- Seals the open rim of an aluminium electronics box against a flat steel panel.
- The rim is 224 x 90 mm outside with 20 mm corners, and 9 mm wide all round.
- Eight M4 screws pass through the panel into blind threads in the rim, four along each long side: 30 and 90 mm either side of the middle, 40.5 mm from the long centre line.
- Tightened gap: 0.8 mm.
- Grit and water spray outside, with a chance of oil from a nearby drain hose.
- The box is opened now and then for service.
- 500 a year.

Oil may drip nearby, so the rubber is nitrile. A 1 mm sheet squeezed to 0.8 mm fills the gap and needs no groove in the rim.

The frame copies the whole rim: 224 by 90 mm outside, 206 by 72 inside. The rim is narrow for its screws. Holes of 4.5 mm leave 2.25 mm of rubber on each side, so I don't trim the frame any narrower to save material.

Between the last screws, the short ends run more than 81 mm without a clamp, the longest gap in the joint. That is where to look first if a spray test finds water.

A steel-rule die cuts outline, window and holes in one stroke. A loose sheet gasket can also be replaced when the box is opened, which a bead of sealant would make slow.

The part in FreeCAD (millimetres):

```python
"""Box gasket."""

import FreeCAD as App
import Part
from FreeCAD import Vector

CLEARANCE = {3: 3.4, 4: 4.5, 5: 5.5, 6: 6.6, 8: 9, 10: 11, 12: 13.5, 16: 17.5, 24: 26}
GASKET = 1
BOARD_BOX = (224, 90, 20)  # length, width, corner
BOARD_BOX_WALL = 9
BOARD_BOX_SCREWS = [Vector(x, side * (BOARD_BOX[1] - BOARD_BOX_WALL) / 2, 0) for x in (-90, -30, 30, 90) for side in (-1, 1)]


def grown(pad, more):
    length, width, corner = pad
    return (length + 2 * more, width + 2 * more, corner + more)


def rounded_plate(pad, height):
    length, width, corner = pad
    plate = Part.makeBox(length, width, height, Vector(-length / 2, -width / 2, 0))
    uprights = [e for e in plate.Edges if e.BoundBox.ZLength > height / 2]
    return plate.makeFillet(corner, uprights)


gasket = rounded_plate(BOARD_BOX, GASKET)
gasket = gasket.cut(rounded_plate(grown(BOARD_BOX, -BOARD_BOX_WALL), GASKET))
for screw in BOARD_BOX_SCREWS:
    gasket = gasket.cut(Part.makeCylinder(CLEARANCE[4] / 2, GASKET, screw))

result = gasket
Part.show(result)
```
